A long, soft, furry ear hangs free on the left side of a toy puppy's head, where a child of three will pull it; it must hold 90 N. Its root sits on the head's 2 mm skin of soft TPE around x 21, z 132 (mm, z from the floor, y from the head's middle plane), where the skin curves inward to the crown and has a 3.1 mm hole along y at x 21, z 129. Below z 77, the cheek's bristles reach out to y 26.3 at most, the carton's wall stands at y 47.5, and the ear should hang to about z 70; 100,000 are needed a year for indoor use.

The pull decides the root. An oval foot of 19 by 17 mm, 1.5 mm thick, follows the curve of the head and is welded to it over its whole face. It reaches above and below the place where the flap leaves it, so a pull does not start at the weld's edge. On the flat oval that is 90 / 254 mm² = 0.35 MPa, to be proven by a pull test. A 3 mm peg in the skin's hole sets the place before welding.

The ear is moulded in TPE like the skin, so the two can fuse. The flap is 3 mm thick, up to 31 mm wide and ends at z 69. Its lobe hangs at y 29, which leaves at least 1 mm between its inner face and the cheek's bristles.

Bristles 4.5 mm long and 1.1 mm thick cover the outer face. They are soft enough to strip out of the cavity. The rim stays smooth.

CAD program (CadQuery, mm):

```python
"""Left ear."""

import math
import cadquery as cq

SKIN = 2.0
SKULL_OUTLINE = [(4.5, 100), (5, 118), (7, 130), (13, 139.5), (23, 143.5), (33, 140), (41, 132), (47, 123), (53, 110), (58, 92), (62, 76), (61.5, 66), (55, 61.5), (47, 58.5), (30, 56.5), (13, 63), (5.5, 80)]
SKULL_HALF = 21.5
EAR_ROWS = [(69, 20, 26, 29), (70, 16, 30, 29), (72, 13, 32.5, 29), (76.5, 9.5, 36, 28.9), (84, 7.5, 38.5, 28.7), (94, 8.5, 37.5, 28.3), (104, 10, 35, 27.6),
            (113, 11, 33, 26.9), (122, 11.5, 31, 26), (128, 11.5, 30, 24.8), (132, 12, 29.5, 22.4), (135, 12.5, 29, 17.8), (137, 14, 28, 11)]
EAR_THICK = 3
EAR_PEG_AT, EAR_PEG_D = (21, 129), 3
EAR_FOOT_AT, EAR_FOOT_SIZE, EAR_FOOT_THICK = (21, 132), (9.5, 8.5), 1.5  # an oval that reaches above and below the ear's root
BRISTLE_D, HAIR_GAP = 1.1, 0.8
EAR_BRISTLE, EAR_PITCH = 4.5, 2.3


def sin(degrees):
    return math.sin(math.radians(degrees))


def cos(degrees):
    return math.cos(math.radians(degrees))


def loft(sections):
    """A solid through closed splines, each given by its points."""
    edges = [cq.Edge.makeSpline(s, periodic=True, parameters=list(range(len(s) + 1))) for s in sections]
    return cq.Solid.makeLoft([cq.Wire.assembleEdges([edge]) for edge in edges])


class Form:
    """A plump body. Its side outline shrinks toward a centre as y runs out to half; plan and front say how full it is from above and from the front (2: an ellipse)."""

    def __init__(self, outline, centre, half, plan, front):
        self.curve = cq.Edge.makeSpline([cq.Vector(x, 0, z) for x, z in outline], periodic=True)
        self.centre, self.half, self.plan, self.front = cq.Vector(centre[0], 0, centre[1]), half, plan, front
        self.reach = sorted((math.atan2(p.z, p.x), p.Length) for p in self.outline(0, 360))

    def outline(self, inset, count):
        spots = [(self.curve.positionAt(k / count), self.curve.tangentAt(k / count)) for k in range(count)]
        return [p - self.centre + cq.Vector(t.z, 0, -t.x) * inset for p, t in spots]

    def shrink(self, y):
        """The outline's scale in x and z at a share y of the half width, with draft from the middle plane."""
        return [(1 - y**n) ** (1 / n) * (1 - 0.025 * y) for n in (self.plan, self.front)]

    def section(self, latitude, inset, outline):
        n = (self.plan + self.front) / 2
        y = sin(latitude) / (cos(latitude) ** n + sin(latitude) ** n) ** (1 / n)
        along, up = self.shrink(y)
        return [self.centre + cq.Vector(p.x * along, y * (self.half - inset), p.z * up) for p in outline]

    def solid(self, inset=0):
        """The left half, lofted through its sections, inset all round."""
        outline = self.outline(inset, 36)
        return loft([self.section(latitude, inset, outline) for latitude in range(0, 85, 6)])

    def holds(self, p, margin=0):
        y = abs(p.y) / (self.half + margin)
        if y >= 1:
            return False
        along, up = self.shrink(y)
        x, z = (p.x - self.centre.x) / along, (p.z - self.centre.z) / up
        angle = math.atan2(z, x)
        k = min(sum(a < angle for a, _ in self.reach), len(self.reach) - 1)
        return math.hypot(x, z) < self.reach[k][1] + margin

    def spots(self, step=0.7):
        """Points with their normals, close together all over the left half."""
        length = self.curve.Length()
        count, levels = round(length / step), round(length / 4 / step)
        outline = self.outline(0, count)
        rings = [self.section(89 * k / levels, 0, outline) for k in range(levels + 1)]
        return [(p, (ring[k - 1] - ring[(k + 1) % count]).cross(below[k] - above[k]).normalized()) for below, ring, above in zip(rings, rings[1:], rings[2:]) for k, p in enumerate(ring)]


SKULL = Form(SKULL_OUTLINE, (27, 96), SKULL_HALF, 2.3, 3)


class Crowd:
    """Points that keep a distance from one another."""

    def __init__(self, distance):
        self.distance, self.cells = distance, {}

    def cell(self, p):
        return tuple(math.floor(v / self.distance) for v in p)

    def near(self, p):
        p = p.toTuple()
        a, b, c = self.cell(p)
        around = [(i, j, k) for i in range(a - 1, a + 2) for j in range(b - 1, b + 2) for k in range(c - 1, c + 2)]
        return any(math.dist(p, q) < self.distance for key in around for q in self.cells.get(key, ()))

    def add(self, points):
        for p in points:
            self.cells.setdefault(self.cell(p.toTuple()), []).append(p.toTuple())


def bristle(length):
    """Along z, with its root sunk into the skin."""
    sunk = 0.9
    return cq.Solid.makeCylinder(BRISTLE_D / 2, length + sunk, cq.Vector(0, 0, -sunk))


def bristles(spots, length, pitch, free):
    """Bristles a pitch apart, wherever free(point) lets them stand; those within 15 degrees of the mould's draw lie along it."""
    roots, stems, hair = Crowd(pitch), Crowd(BRISTLE_D + HAIR_GAP), []
    pull, stem = cq.Vector(0, 1, 0), bristle(length)
    for p, n in spots:
        if not roots.near(p):
            lean = n - pull * n.dot(pull)
            share = max(1.35 * (1 - sin(15) / lean.Length), 0)
            way = (n - lean * (1 - share)).normalized()
            line = [p + way * (length * k / 8) for k in range(9)]
            if all(map(free, line)) and not any(map(stems.near, line)):
                roots.add([p])
                stems.add(line)
                hair.append(stem.moved(cq.Location(cq.Plane(p, way.cross(pull.cross(n)), way))))
    return hair


def ear_row(z):
    """Back edge, front edge and y of the ear at a height."""
    z = min(max(z, EAR_ROWS[0][0]), EAR_ROWS[-1][0])
    k = min(sum(row[0] <= z for row in EAR_ROWS), len(EAR_ROWS) - 1)
    a, b = EAR_ROWS[k - 1], EAR_ROWS[k]
    return [u + (v - u) * (z - a[0]) / (b[0] - a[0]) for u, v in zip(a[1:], b[1:])]


def on_ear_foot(p, margin):
    return math.hypot((p.x - EAR_FOOT_AT[0]) / (EAR_FOOT_SIZE[0] + margin), (p.z - EAR_FOOT_AT[1]) / (EAR_FOOT_SIZE[1] + margin)) < 1


def ear_peg():
    plane = cq.Plane((EAR_PEG_AT[0], 19, EAR_PEG_AT[1]), (0.6, 0, 0.8), (0, -1, 0))
    return cq.Workplane(plane).circle(EAR_PEG_D / 2).extrude(19 - 12)


def ear_flap():
    sections = []
    for k, (z, back, front, y) in enumerate(EAR_ROWS):
        a, b = EAR_ROWS[max(k - 1, 0)], EAR_ROWS[min(k + 1, len(EAR_ROWS) - 1)]
        half = EAR_THICK / 2 * math.hypot(1, (b[3] - a[3]) / (b[0] - a[0])) * (1 if k else 0.6)
        ring = [((back + front + (front - back) * cos(t)) / 2, y + math.copysign(half * abs(sin(t)) ** 0.5, sin(t))) for t in range(0, 360, 15)]
        sections.append([cq.Vector(px, py, z) for px, py in ring])
    return loft(sections)


def ear_bristles(flap):
    """They lie back and down more and more toward the lobe, and stand upright on the foot's upper rim."""
    face = max(flap.Faces(), key=lambda f: f.Area())
    u0, u1, v0, v1 = face._uvBounds()
    spots = []
    for v in range(1, 150):
        for u in range(1, 60):
            n, p = face.normalAt(u0 + u / 120 * (u1 - u0), v0 + v / 150 * (v1 - v0))
            spots.append((p, n))
    spots = [(p, n) for p, n in spots if ear_row(p.z)[0] + 1.5 < p.x < ear_row(p.z)[1] - 2 and 71 < p.z < 136.4 and not SKULL.holds(p, EAR_FOOT_THICK + 1.2)]
    spots = [(p, (n - cq.Vector(0.8, 0, 0.35) * max((112 - p.z) / 40, 0)).normalized()) for p, n in spots]
    foot = [(p + n * EAR_FOOT_THICK, n) for p, n in SKULL.spots()]
    spots += [(p, n) for p, n in foot if p.z > 138 and on_ear_foot(p, -1)]
    return bristles(spots, EAR_BRISTLE, EAR_PITCH, lambda p: p.z > EAR_ROWS[0][0] + 0.6)


def make_left_ear():
    """Bristled outside, with a smooth rim. A peg sets its foot on the head skin, to which all of the foot is welded, so that a pull does not start at the weld's edge."""
    flap = ear_flap()
    ear = (
        cq.Workplane("XZ")
        .center(*EAR_FOOT_AT)
        .ellipse(*EAR_FOOT_SIZE)
        .extrude(-SKULL_HALF - SKIN)
        .intersect(SKULL.solid(-EAR_FOOT_THICK))
        .union(flap)
        .cut(SKULL.solid())
        .union(ear_peg().cut(SKULL.solid(SKIN - 0.2)))
    )
    return ear.union(cq.Compound.makeCompound(ear_bristles(flap)), clean=False)


result = make_left_ear()
```
